- Front shell of a small drone's pod, behind a removable nose. 40 a year.
- Datum: nose joint, centreline and ground. The joint section is 150 mm wide, from 206 to 378 mm high. At 255 mm aft it is 176 mm wide, from 186 to 400 mm.
- The next shell starts 287 mm aft and enters by 7 mm. A 3 mm bulkhead is bonded in from 277 to 280 mm, and a 3 mm leg frame, which reaches up to 258 mm above the ground, from 228 to 231 mm. Together they hold the legs' sockets.
- A 1.2 mm metal ring is bonded in at the nose joint.
- The top hatch runs from 34 to 238 mm aft on a foam seal 1.6 mm thick when closed. A separate crown piece closes the top behind it, above 378.5 mm.
- In the belly: a radio plate, 40 × 110 × 5 mm, centred 70 mm aft and tilted 6°; a receiver at 175 mm; two leg roots at 254 mm.
- Left flank: an M12 key switch at 115 mm.
- The wing's cover, or saddle, laps the top from 259 mm aft, 1 mm off the skin. Two of its M3 screws go into this shell at 267 mm, one on each side.
- Carries under 0.3 kg, so 9 N at 3 g. In a 3 g landing at 10.5 kg the two legs also take about 280 N, 74 mm behind the bulkhead. The leg frame is 49 mm ahead of it, so it presses down on this shell with 280 × 74 / 49 = 420 N. A hand may press with 20 N. Light rain.

Most of this shell is places for other things, and 40 a year don't repay a mould. It is sintered in PA12, so pocket, bosses and ledges come with the skin.

The wall is 1.2 mm. It grows to 2.4 mm over the last 14 mm, where bulkhead and next shell are bonded. A collar 6 mm deep at the nose backs the ring, which lies in a recess.

The hatch's ledge is at least 7 mm wide and lies 2.8 mm under the outer surface: 1.2 mm of hatch and 1.6 mm of foam. The radio's plate lies in a pocket that opens outward, so it is in the outside air, and a window in the pocket's floor lets the radio touch it. A bridge on the belly takes the receiver, and three 4 mm holes drain the rain.

A hoop, 2 mm wide, stands 3.3 mm in from the wall 140 mm aft and stiffens the flanks. I estimate 27 MPa under a 20 N finger against 42 MPa for the nylon, so the first piece should be pressed by hand to check.

The leg frame's 420 N runs back to the bulkhead through the flanks. Each has about 50 mm of wall between the leg's slot and the frame's top, so the shear is 420 / (2 × 50 × 1.2) = 3.5 MPa, against about 24 MPa for the nylon.

CAD program (FreeCAD, mm):

```python
"""Fore body. The nose joint is at y = -415 and the nose points to -y; the ground is z = 0, and the left flank is at +x."""

import math
import FreeCAD as App
import Part
from FreeCAD import Vector

SIDES = (-1, 1)
BOND = 0.18
FIN_PITCH = 7.5
HEAT_PLATE, HEAT_SCREWS = (40, 86, 5), (4 * FIN_PITCH, 76)
WING_LE = -126
WALL = 1.2
BAND_WALL = 2.4
BAND = 14
COLLAR = 6
POD_NOSE, POD_TAIL, POD_TIP_Z, POD_FULLNESS = -530, 606, (294, 283), 2.4
POD_ROWS = [(-516, 38, 256, 333), (-478, 63, 221, 361), (-415, 75, 206, 378), (-300, 84, 193, 394), (-160, 88, 186, 400), (-90, 89, 185, 401), (0, 88, 184, 397),
            (150, 83, 183, 382), (300, 71, 182, 362), (420, 56, 191, 345), (520, 41, 216, 328), (582, 29, 238, 319), (600, 17, 259, 305)]  # station, half width, belly, spine
POD_LINES = {}
NOSE_SEAM = -415
BODY_JOINT = -128
CROWN_Z = 378.5
HATCH_FRONT, HATCH_BACK = (-381, 366), (-177, 378)
HATCH_SCREW_Y = -208
GASKET = 1.6
LEDGE = 7
HATCH_HALF = (41, 49)
TAB = 18
TAB_RIB = 44
FORE_HOOP_Y = -275
HOOP_INSET = 4.5
SADDLE_GAP = 1
SADDLE_SCREWS = [(-148, 36), (-148, 90), (-148, 144)]  # station, angle round the pod
DRAIN_D = 4
FORE_DRAINS = (-280, -192, -146)
RING_THICK = 1.21
RING_INSET = 1.7
FRONT_BULKHEAD_Y = -138
RECEIVER = (20, 40, 8)
RADIO_PLATE = (HEAT_PLATE[0], 110, HEAT_PLATE[2])
RADIO_PLATE_SCREWS = (HEAT_SCREWS[0], 100)
RADIO_LEDGE = 3
RADIO_AT = App.Placement(Vector(0, -345, 202.5), App.Rotation(Vector(1, 0, 0), -6))
RECEIVER_AT = App.Placement(Vector(0, -240, 204), App.Rotation())
SWITCH_AT = (-300, 0)
SWITCH_WELL = 2
SWITCH_PAD = 2
PANEL_THREAD = 12
LEG_SPLAY, LEG_FOOT_X = 29, 168
SOCKET, SOCKET_WALL, TANG_PLAY = (15, 50), 2, 0.15  # box tube
LEG_SOCKET_AT = 242
LEG_SOCKET_SUNK = 2


def shift(x, y, z):
    return App.Placement(Vector(x, y, z), App.Rotation())


def hanging_box(place, width, length, height):
    """A box centred under the place."""
    box = Part.makeBox(width, length, height, Vector(-width / 2, -length / 2, -height))
    return box.transformed(place.toMatrix())


def hanging_cylinder(place, radius, height):
    """A cylinder centred under the place."""
    return Part.makeCylinder(radius, height, Vector(0, 0, -height)).transformed(place.toMatrix())


def rounded(points, radius):
    """A flat polygon with rounded corners."""
    arcs = []
    for a, b, c in zip(points[-1:] + points[:-1], points, points[1:] + points[:1]):
        u, v = (a - b).normalize(), (c - b).normalize()
        half = u.getAngle(v) / 2
        reach = radius / math.tan(half)
        middle = b + (u + v).normalize() * (radius / math.sin(half) - radius)
        arcs.append((b + u * reach, middle, b + v * reach))
    edges = []
    for arc, following in zip(arcs, arcs[1:] + arcs[:1]):
        edges += [Part.Arc(*arc).toShape(), Part.makeLine(arc[2], following[0])]
    return Part.Face(Part.Wire(edges))


def pairs(*spots):
    return [(side * x, y) for x, y in spots for side in SIDES]


def corners(width, length, y=0):
    return pairs((width / 2, y - length / 2), (width / 2, y + length / 2))


def blend(xs, ys, x):
    """A smooth curve through the points (xs, ys) that never overshoots them."""
    steps = [b - a for a, b in zip(xs, xs[1:])]
    rates = [(b - a) / h for a, b, h in zip(ys, ys[1:], steps)]
    slopes = [rates[0], *(3 * (g + h) / ((2 * h + g) / p + (h + 2 * g) / q) if p * q > 0 else 0 for p, q, g, h in zip(rates, rates[1:], steps, steps[1:])), rates[-1]]
    k = min(max(sum(a <= x for a in xs) - 1, 0), len(steps) - 1)
    t, h = (x - xs[k]) / steps[k], steps[k]
    return (1 + 2 * t) * (1 - t) ** 2 * ys[k] + t * (1 - t) ** 2 * h * slopes[k] + t * t * (3 - 2 * t) * ys[k + 1] + t * t * (t - 1) * h * slopes[k + 1]


def faired(rows, count):
    """Rows at even steps along the outline that the given rows describe."""
    run = [0]
    for a, b in zip(rows, rows[1:]):
        run.append(run[-1] + math.hypot(b[0] - a[0], max(abs(v - u) for u, v in zip(a[1:], b[1:]))))
    return [[blend(run, column, run[-1] * k / count) for column in zip(*rows)] for k in range(count + 1)]


def pod_turn(y):
    return math.acos(1 - 2 * (y - POD_NOSE) / (POD_TAIL - POD_NOSE))


def pod_station(turn):
    return POD_NOSE + (POD_TAIL - POD_NOSE) * (1 - math.cos(turn)) / 2


def pod_lines(inset):
    """Side line, belly line and spine of the pod, inset from the paint."""
    if inset in POD_LINES:
        return POD_LINES[inset]
    turns, lines = [0, *(pod_turn(row[0]) for row in POD_ROWS), math.pi], []
    for column, ends, outward in ((1, (0, 0), 1), (2, POD_TIP_Z, -1), (3, POD_TIP_Z, 1)):
        sizes = [ends[0], *(row[column] for row in POD_ROWS), ends[1]]
        point = lambda turn: Vector(pod_station(turn), blend(turns, sizes, turn), 0)
        line = []
        for turn in (math.pi * k / 160 for k in range(161)):
            way = (point(turn + 0.001) - point(turn - 0.001)).normalize()
            line.append(point(turn) + Vector(way.y, -way.x, 0) * (inset * outward))
        lines.append(([p.x for p in line], [p.y for p in line]))
    POD_LINES[inset] = lines
    return lines


def pod_size(y, inset=0):
    return [blend(*line, y) for line in pod_lines(inset)]


def pod_point(y, angle, inset=0):
    half, belly, spine = pod_size(y, inset)
    c, s = math.cos(math.radians(angle)), math.sin(math.radians(angle))
    r = (abs(c) ** POD_FULLNESS + abs(s) ** POD_FULLNESS) ** (-1 / POD_FULLNESS)
    return Vector(half * r * c, y, (spine + belly) / 2 + (spine - belly) / 2 * r * s)


def on_pod(y, angle, inset=0):
    """A place on the pod's skin, with z pointing out of it and y running aft."""
    along, around = pod_point(y + 1, angle) - pod_point(y - 1, angle), pod_point(y, angle + 1) - pod_point(y, angle - 1)
    out = along.cross(around).normalize()
    across = along.cross(out)
    return App.Placement(pod_point(y, angle, inset), App.Rotation(across, out.cross(across), out, "ZXY"))


def pod_outline(y, inset=0):
    points = [pod_point(y, 18 * k - 63, inset) for k in range(20)]
    curve = Part.BSplineCurve()
    curve.interpolate(Points=points, PeriodicFlag=True, Parameters=[float(k) for k in range(21)])
    return Part.Wire([curve.toShape()])


def pod_body(inset, front, back):
    """The pod between two stations."""
    a, b = pod_turn(front), pod_turn(back)
    stations = [pod_station(a + (b - a) * k / 60) for k in range(61)]
    rows = [(y, *pod_size(y, inset)) for y in stations]
    return Part.makeLoft([pod_outline(row[0], inset) for row in faired(rows, 14)], True, False, False, 8)


def pod_prism(y, inset, front, back):
    """The pod's section at y, drawn straight between two stations."""
    section = Part.Face(pod_outline(y, inset)).translated(Vector(0, front - y, 0))
    return section.extrude(Vector(0, back - front, 0))


def hatch_side(grow, back=None):
    """A side view drawn right through the pod."""
    (y0, z0), (y1, z1) = HATCH_FRONT, (back - grow, CROWN_Z) if back else HATCH_BACK
    view = [(y0 - grow, z0 - grow), (y1 + grow, z1 - grow), (y1 + grow, 420), (y0 - grow, 420), (y0 - grow, z0 - grow)]
    return Part.Face(Part.makePolygon([Vector(-120, y, z) for y, z in view])).extrude(Vector(240, 0, 0))


def hatch_opening():
    front, back = HATCH_FRONT[0] + LEDGE, HATCH_BACK[0] - LEDGE
    narrow, wide = HATCH_HALF
    middle = (front + back) / 2
    plan = [(narrow, front), (wide, middle), (wide, back), (-wide, back), (-wide, middle), (-narrow, front)]
    opening = rounded([Vector(x, y, 340) for x, y in plan], 5).extrude(Vector(0, 0, 80))
    r, end = TAB / 2, 2 * back - HATCH_SCREW_Y
    sides = Part.makePolygon([Vector(x, y, 330) for x, y in ((r, HATCH_SCREW_Y), (r, end), (-r, end), (-r, HATCH_SCREW_Y))])
    tip = Part.Arc(Vector(-r, HATCH_SCREW_Y, 330), Vector(0, HATCH_SCREW_Y - r, 330), Vector(r, HATCH_SCREW_Y, 330)).toShape()
    tab = Part.Face(Part.Wire([*sides.Edges, tip])).extrude(Vector(0, 0, 100))
    return opening.cut(tab)


def drains(stations):
    return [Part.makeCylinder(DRAIN_D / 2, 6, pod_point(y, -90) - Vector(0, 0, 3)) for y in stations]


HATCH_BODY = (HATCH_FRONT[0] - 15, HATCH_BACK[0] + 15)
LEG_PLACES = [App.Placement(Vector(side * LEG_FOOT_X, 0, 0), App.Rotation(Vector(0, 1, 0), -side * LEG_SPLAY)) for side in SIDES]
LEG_SOCKET_Y = FRONT_BULKHEAD_Y + LEG_SOCKET_SUNK - SOCKET[1] / 2
SOCKET_PLACES = [place * shift(0, LEG_SOCKET_Y, LEG_SOCKET_AT) for place in LEG_PLACES]
TANG = [size - 2 * (SOCKET_WALL + TANG_PLAY) for size in SOCKET]
SADDLE_SEATS = [on_pod(*spot) * shift(0, 0, SADDLE_GAP - 0.1) for spot in SADDLE_SCREWS]
HATCH_SEAT = on_pod(HATCH_SCREW_Y, 90) * shift(0, 0, -WALL - 0.2)
RADIO_SPOTS = [RADIO_AT * App.Placement(Vector(x, y, 0), App.Rotation(Vector(1, 0, 0), 180)) for x, y in corners(*RADIO_PLATE_SCREWS)]
SWITCH_SEAT = on_pod(*SWITCH_AT) * shift(0, 0, -SWITCH_WELL)


def tang_slot(place):
    return hanging_box(place * shift(0, 0, -1), TANG[0] + 0.6, TANG[1] + 0.8, 25)


def plinth(place, size):
    """A bridge on the belly that the command receiver is stuck to."""
    bridge = hanging_box(place, size[0] + 2 * WALL, size[1], 25)
    return bridge.cut(hanging_box(place * shift(0, 0, -WALL), size[0], size[1], 25))


def radio_well():
    """The pocket in the belly that takes the radio's plate, and the window in its floor."""
    width, length, thick = RADIO_PLATE
    pocket = hanging_box(RADIO_AT, width + 0.6, length + 0.6, 2 * thick)
    x, y = width / 2 - RADIO_LEDGE, (RADIO_PLATE_SCREWS[1] - 10) / 2
    window = rounded([Vector(x, -y, 0), Vector(x, y, 0), Vector(-x, y, 0), Vector(-x, -y, 0)], 4).extrude(Vector(0, 0, 2 * WALL))
    return pocket.fuse(window.transformed(RADIO_AT.toMatrix()))


def hoop(y):
    return pod_prism(y, 0, y - 1, y + 1).cut(pod_prism(y, HOOP_INSET, y - 1, y + 1))


def fore_shell():
    screws = [*SADDLE_SEATS, HATCH_SEAT]

    room = pod_body(WALL, NOSE_SEAM + COLLAR, BODY_JOINT - BAND)
    room = room.cut(hatch_side(5, BODY_JOINT).cut(pod_body(2 * WALL + GASKET, HATCH_BODY[0], WING_LE)))
    room = room.cut(plinth(RECEIVER_AT, RECEIVER))
    room = room.cut(hoop(FORE_HOOP_Y))
    room = room.cut(hanging_box(RADIO_AT * shift(0, 0, WALL + 0.3), *[size + 2 * WALL + 1 for size in RADIO_PLATE[:2]], 20))

    body = pod_body(0, NOSE_SEAM, BODY_JOINT)
    body = body.cut(room)
    body = body.cut(hatch_side(0).cut(pod_body(WALL + GASKET, *HATCH_BODY)))
    body = body.cut(hatch_opening())
    body = body.cut(pod_prism(BODY_JOINT, BAND_WALL, BODY_JOINT - BAND - 1, BODY_JOINT + 1))
    body = body.cut(pod_prism(NOSE_SEAM, COLLAR, NOSE_SEAM - 1, NOSE_SEAM + COLLAR + 1))
    body = body.cut(pod_prism(NOSE_SEAM, RING_INSET - BOND, NOSE_SEAM - 1, NOSE_SEAM + RING_THICK))
    for tool in [*(tang_slot(place) for place in SOCKET_PLACES), *drains(FORE_DRAINS), radio_well()]:
        body = body.cut(tool)

    body = body.fuse(hanging_box(HATCH_SEAT * shift(0, TAB_RIB / 2, -GASKET - 0.5), 10, TAB_RIB + 10, 6))
    body = body.fuse([hanging_cylinder(place, 4.5, 7) for place in screws + RADIO_SPOTS])
    body = body.cut([hanging_cylinder(place, 2, 7) for place in screws + RADIO_SPOTS])

    rim = SWITCH_WELL - WALL / 2
    body = body.fuse(hanging_cylinder(SWITCH_SEAT * shift(0, 0, rim), 9.5, SWITCH_PAD + rim))
    body = body.cut(hanging_cylinder(SWITCH_SEAT * shift(0, 0, 2 * SWITCH_WELL), 7.5, 2 * SWITCH_WELL))
    return body.cut(hanging_cylinder(SWITCH_SEAT, PANEL_THREAD / 2 + 0.15, SWITCH_PAD))


def bridge_room():
    """The crown behind the hatch, with the tab for the hatch's screw."""
    crown, tab = [Part.makeBox(width, 150, 40, Vector(-width / 2, front, CROWN_Z))
                  for width, front in ((200, HATCH_BACK[0] - LEDGE - 7), (TAB + 4, HATCH_SCREW_Y - TAB))]
    return crown.fuse(tab).removeSplitter()


result = fore_shell().cut(bridge_room())
Part.show(result)
```
